Two ball bearings, 30 × 55 × 13 mm, carry the turning head of a camera in one straight housing bore of 54.98 mm. The upper one sits against a shoulder and the lower one is held in from below. Their facing sides must be kept 23 mm apart, by their outer rings alone, as the inner rings turn with the shaft. The 21 kg head's weight may pass down this way, doubled by knocks to 410 N. The space is dry and greased. One goes into each of 60 cameras a year.

Only the outer rings may be touched, so the part is a plain tube that lies against the housing bore. It is turned from 6061 tube, parted off a little long and faced back to 23 mm.

The outside is 54.8 mm, 0.09 mm clear of the bore all round, so it drops in by hand after the upper bearing. The inside is 49 mm. That leaves a 2.9 mm wall, which stays on the outer rings and well away from the turning ones.

Strength decides nothing here: 410 N on 473 mm² is less than 1 MPa. What counts is that the two end faces are square, since they line up the bearings, so both should be faced true to the outside. The edges have 0.5 mm chamfers, which keep burrs off the rings.

The part in build123d (millimetres):

```python
"""Pan spacer."""

from build123d import *

BEARINGS = {"3201": (12, 32, 15.9, 58), "3203": (17, 40, 17.5, 96), "7001": (12, 28, 8, 22), "7203": (17, 40, 12, 65), "608": (8, 22, 7, 12), "6004": (20, 42, 12, 69),
            "6006": (30, 55, 13, 120), "6208": (40, 80, 18, 370), "61814": (70, 90, 10, 140), "61914": (70, 100, 16, 350)}  # bore, outside, width, grams
HEAD_TOP = 96
HEAD_BOSS = 37


def section(*corners):
    """Half the section of a round piece, to revolve about z: corners (r, z), or (r, z, chamfer)."""
    points = []
    for k, (r, z, *edge) in enumerate(corners):
        here = Vector(r, 0, z)
        beside = [Vector(c[0], 0, c[1]) for c in (corners[k - 1], corners[(k + 1) % len(corners)])]
        points += [here + (b - here).normalized() * edge[0] for b in beside] if edge else [here]
    return Face(Wire.make_polygon(points))


def sleeve(outer, bore, start, end, edge=0.5):
    """The section of a plain ring or tube, by its diameters."""
    inside = [(bore / 2, end, edge), (bore / 2, start, edge)] if bore else [(0, end), (0, start)]
    return section((outer / 2, start, edge), (outer / 2, end, edge), *inside)


PAN_WIDE = BEARINGS["6006"][2]
PAN_SHOULDER = HEAD_TOP - 10
PAN_BEARINGS = (HEAD_BOSS, PAN_SHOULDER - PAN_WIDE)

with BuildPart() as spacer:
    revolve(sleeve(54.8, 49, PAN_BEARINGS[0] + PAN_WIDE, PAN_BEARINGS[1]), Axis.Z)

result = spacer.part
```
